Design the receiving half of a screw lock that keeps a drone's wing panels and fins from sliding off. Each aircraft has four, so 600 a year.

A flat metal tab, 14 wide and 4 thick, comes in through a 3 mm rib and reaches 21 mm past the joint face. It has an M3 thread 14 mm from that face. Datum: the joint face and the tab's underside. Your part sits behind the rib.

One M3 x 8 cap screw, driven from below with a hex key, has to lock the tab. The outside of the wing's skin is roughly 12 mm below the tab. Crews undo the screw in the field and must not lose it.

Worst pull along the tab is 210 N, when the aircraft hangs by a wing tip and the joint pries against the tab. The lock must not slacken in summer heat.

Plastic clamped under a screw creeps and the joint goes slack. So the floor under the tab, about 4 mm thick, holds a metal sleeve of its full height. The screw pulls the tab down on the sleeve, metal to metal, and crosses the joint as a shear pin. At 210 N the sleeve bears on the nylon with 210 / (6 x 3.8) = 9 MPa.

The tab slides in a slot 14.5 x 4.4 mm. Against the rib stands a flange 30 x 16 mm. The pull presses it on the rib, and less the slot it has about 416 mm² there, so the pressure is only 0.5 MPa.

A round well, 11 mm outside, leads down to the skin and guides the key. Its mouth has a recess for a washer. The undone screw drops 4.6 mm onto that washer, which takes its tip clear of the tab and still keeps the screw in the wing.

Slot, well and flange lie in three directions. Powder printing in PA12 makes them in one piece without cores.

The model, in CadQuery:

```python
"""Lock block. Bonded inside the outer wing. A screw from below clamps the tab to a metal sleeve in its floor, and stands in that sleeve as a shear pin.
A well leads the key up from the skin; undone, the screw drops clear of the tab and lies on a washer in the well's mouth."""

import cadquery as cq

JOINT_PLY = 3
SLOT_PLAY = 0.2
TAB_W = 14
TAB_T = 4
TAB_L = 21
LOCK_SCREW_Y = 14
LOCK_FLOOR = 4
LOCK_SLEEVE, LOCK_WELL_D, LOCK_WELL_H, LOCK_RETAINER = (6, 3.2), 11, 12.4, (9, 4.3, 0.8)  # the sleeve's diameters; the well, from the tab down to the skin; ISO 7089 M4
M3_CLEAR = 3.4

body = cq.Workplane("XY", origin=(0, JOINT_PLY, -LOCK_FLOOR)).box(
    TAB_W + 4.5, TAB_L - JOINT_PLY, LOCK_FLOOR + TAB_T + 2, centered=(True, False, False)
)
flange = cq.Workplane("XY", origin=(0, JOINT_PLY, TAB_T / 2)).box(
    TAB_W + 16, 2, TAB_T + 12, centered=(True, False, True)
)
slot = cq.Workplane("XY", origin=(0, 0, TAB_T / 2)).box(TAB_W + 0.5, 2 * TAB_L + 2, TAB_T + 0.4)

mouth = cq.Workplane("XY", origin=(0, LOCK_SCREW_Y, -LOCK_WELL_H))
well = mouth.circle(LOCK_WELL_D / 2).extrude(LOCK_WELL_H - LOCK_FLOOR)
sleeve_bore = mouth.circle((LOCK_SLEEVE[0] + SLOT_PLAY) / 2).extrude(LOCK_WELL_H)
retainer_seat = mouth.circle((LOCK_RETAINER[0] + SLOT_PLAY) / 2).extrude(LOCK_RETAINER[2])

# clears the screw's tip
tip_hole = cq.Workplane("XY", origin=(0, LOCK_SCREW_Y, TAB_T)).circle(M3_CLEAR / 2).extrude(TAB_T)

result = (
    body.union(flange)
    .cut(slot)
    .union(well)
    .cut(sleeve_bore)
    .cut(retainer_seat)
    .cut(tip_hole)
)
```
